- Face of a wall clock and mounting plate for its gears. Datum: centre of the face, x right, y up, mm.
- Seven gear axles with 3 mm shanks, pressed in 8.5 deep, at (-68.27, 30.96), (-17, -33), (6.03, -81.29), (61.46, -49.29), (51.45, 13.92), (41.41, 55.74) and (-1.53, 57.99).
- Clock movement behind the centre: M8 bush, 23 long.
- Gear drive behind (-70.5, -33): M8 bush, 9 long, with a 1 mm rubber washer under its case. Its 14 mm washer and nut, 2.5 thick together, must stay below the face.
- Smallest gear backlash: 0.33.
- Six hexagonal pillars, 8 across flats, at radius 258.5 at the even hours, locate the dial. The rim's wall is at radius 265.5.
- A ring covers radius 131.5 to 141.5. Hours must be readable outside it.
- At most 1.6 kg; dry rooms; 20,000 a year.

The gear centres matter most, so every hole is routed in one set-up from a single board. MDF is cheap and stays flat enough in dry rooms. At 9 mm it takes the 8.5 mm shanks and weighs about 1.4 kg; 12 mm would weigh 1.9 kg.

The axle holes are 2.9 mm, a press fit for 3 mm shanks. The movement's hole is 8.5 mm. The drive's is 8.1 mm, because that hole centres a gear. Board and rubber washer are 10 mm thick together, more than the drive's 9 mm bush, so an 18 mm well, 4 mm deep, lets the nut reach its thread and keeps it below the face.

The edge is at radius 258.5, 7 mm inside the rim's wall. Six 10 mm notches there fit round the pillars with about 0.4 mm at the hexagon's corners. Twelve hour marks, 10 mm across and 1 mm deep, lie at radius 147, just outside the ring.

CAD program (OpenSCAD, mm):

```openscad
// Dial.

$fn = 96;

HOURS = 12;
SCREWS = 6;
SCREW_R = 258.5;
DIAL_R = SCREW_R;
DIAL_T = 9;
MARK_R = 147;
MARK_D = 10;
MARK_DEPTH = 1;
BUSH_HOLE = 8.5;
AXLE_HOLE = 2.9;
NOTCH_D = MARK_D;
// the hole centres the gear drive, the well sinks its nut
DRIVE_HOLE = 8.1;
NUT_WELL_D = 18;
NUT_WELL_DEPTH = 4;
MODULE = 1.5;
SPREAD = 2.5;  // added to each centre distance for the shift and 0.33 to 0.45 of backlash
LARGE = 48;
MEDIUM = 34;
SMALL = 20;
DRIVE_AT = [-70.5, -33];
TRAIN = [  // gear, teeth, the gear that turns it, its bearing from that gear
    ["upper left", LARGE, "drive", 88],
    ["middle", MEDIUM, "drive", 0],
    ["bottom", MEDIUM, "middle", -64.5],
    ["lower right", LARGE, "bottom", 30],
    ["right", MEDIUM, "lower right", 99],
    ["small", SMALL, "right", 103.5],
    ["top", MEDIUM, "small", 177],
];
eps = 0.01;

function polar(r, angle) = r * [cos(angle), sin(angle)];

function gear(name) = [for (g = TRAIN) if (g[0] == name) g][0];

function teeth(name) = name == "drive" ? MEDIUM : gear(name)[1];

// Each gear's centre, reached from the gear that turns it.
function centre(name) =
    name == "drive" ? DRIVE_AT :
    let (g = gear(name), driver = g[2])
    centre(driver) + polar(MODULE * (g[1] + teeth(driver)) / 2 + SPREAD, g[3]);

AXLES = [for (g = TRAIN) centre(g[0])];

// A hole down from the top face, right through unless given a depth.
module hole(d, depth = DIAL_T + eps) {
    translate([0, 0, -depth])
        cylinder(h = depth + eps, d = d);
}

module dial() {
    difference() {
        translate([0, 0, -DIAL_T])
            cylinder(h = DIAL_T, r = DIAL_R, $fn = 360);

        hole(BUSH_HOLE);

        for (p = AXLES)
            translate(p) hole(AXLE_HOLE);

        for (i = [0 : SCREWS - 1])
            translate(polar(SCREW_R, 90 + i * 360 / SCREWS)) hole(NOTCH_D);

        translate(DRIVE_AT) {
            hole(DRIVE_HOLE);
            hole(NUT_WELL_D, NUT_WELL_DEPTH);
        }

        for (i = [0 : HOURS - 1])
            translate(polar(MARK_R, i * 360 / HOURS)) hole(MARK_D, MARK_DEPTH);
    }
}

dial();
```
